- Holds the cell of an artificial leg in front of its shin, right where the wearer kneels.
- Cell: 6.2 × 40.5 × 52.5 mm, fixed by an adhesive pad 0.5 thick. With age it swells by up to 0.6 and must never be squeezed.
- Datum: the flat front edges of an aluminium fork. Its arms are 43 wide over the outside, with 33 between them.
- An oil damper fills the upper part of the space between the arms and stands 1.5 in front of the datum.
- A plastic cover lies 13 in front of the datum in the middle, and about 11 at 22 mm to each side.
- Kneeling: 1,200 N on a small patch.
- The cell has to be exchangeable.
- One a leg, 600 a year.

Kneeling must load the fork, never the cell. So the case is a stiff lid that stands on both arms, milled from a block of 7075. A moulded lid with the same 2 mm front would bend far more, and the cover leaves no room for a thick one.

The front is 2 thick and the side walls 1.2. The whole is 11.4 deep. Pad and cell take 6.7 of that, and 1.2 of air remains between cell and damper. Swelling uses 0.6 of it. With 1,200 N in the middle of a plate of 41.4 × 54.4, I estimate that the front bends by 0.26 if its rim is clamped and by 0.55 if it is hinged. The thin side walls hold the rim only a little, so as little as 0.05 may be left; this is to be tested before anyone kneels on it.

The room is 41.4 × 54.4, close round the cell. A notch 33.4 wide lets the damper's front reach in. At top and bottom, flanges 1.5 thick take four M2.5 screws into the arms, which are undone to change the cell. The front's rim is chamfered by 1.8, because the cover curves in toward it.

The model, in FreeCAD:

```python
"""Battery case. x runs across the leg, y up, and z to the rear from the front's outer face; the datum, the fork's front edges, lies at z = 11.4."""

import FreeCAD as App
import Part
from FreeCAD import Vector

CLEARANCE = {2.5: 2.7, 3: 3.4, 5: 5.5, 6: 6.6, 8: 9}
SIDES = (-1, 1)
TONGUE_HALF = 16.5
TONGUE_FRONT = -25
FORK_FRONT = -23.5
BOARD_SCREW = 2.5
CASE_SCREW_Y = 19.2
CASE_SCREW_Z = 31
CASE_SPOTS = [(i * CASE_SCREW_Y, j * CASE_SCREW_Z) for i in SIDES for j in SIDES]
BATTERY, PAD = (6.2, 40.5, 52.5), (0.5, 28, 46)  # a 604050 pack at its largest, with its protection board
BATTERY_AIR, CASE_FRONT, CASE_WALL, CASE_ROOM, CASE_CORNER, CASE_EDGE, EAR_R, EAR_T = 1.2, 2, 1.2, (41.4, 54.4), 2.1, 1.8, 2.7, 1.5
CASE_X = TONGUE_FRONT - BATTERY_AIR - BATTERY[0] - PAD[0] - CASE_FRONT
CASE_DEPTH, CASE_NOTCH = FORK_FRONT - CASE_X, 2 * TONGUE_HALF + 0.4  # the notch clears the damper


def rounded_box(width, height, corner, z, depth):
    """A box centred on the z axis that rises from z, with its upright edges rounded."""
    box = Part.makeBox(width, height, depth, Vector(-width / 2, -height / 2, z))
    return box.makeFillet(corner, [e for e in box.Edges if e.BoundBox.ZLength > depth / 2])


outside = rounded_box(*[size + 2 * CASE_WALL for size in CASE_ROOM], CASE_CORNER + CASE_WALL, 0, CASE_DEPTH)
outside = outside.makeChamfer(CASE_EDGE, [e for e in outside.Edges if e.CenterOfMass.z < 0.01])
flange = rounded_box(2 * (CASE_SCREW_Y + EAR_R), 2 * (CASE_SCREW_Z + EAR_R), EAR_R, CASE_DEPTH - EAR_T, EAR_T)
room = rounded_box(*CASE_ROOM, CASE_CORNER, CASE_FRONT, CASE_DEPTH)
notch = Part.makeBox(CASE_NOTCH, 80, 5, Vector(-CASE_NOTCH / 2, -40, TONGUE_FRONT - BATTERY_AIR - CASE_X))

case = outside.fuse(flange).removeSplitter()
case = case.cut(room).cut(notch)
for y, z in CASE_SPOTS:
    case = case.cut(Part.makeCylinder(CLEARANCE[BOARD_SCREW] / 2, EAR_T + 1, Vector(y, z, CASE_DEPTH - EAR_T - 0.5)))

result = case.removeSplitter()
Part.show(result)
```
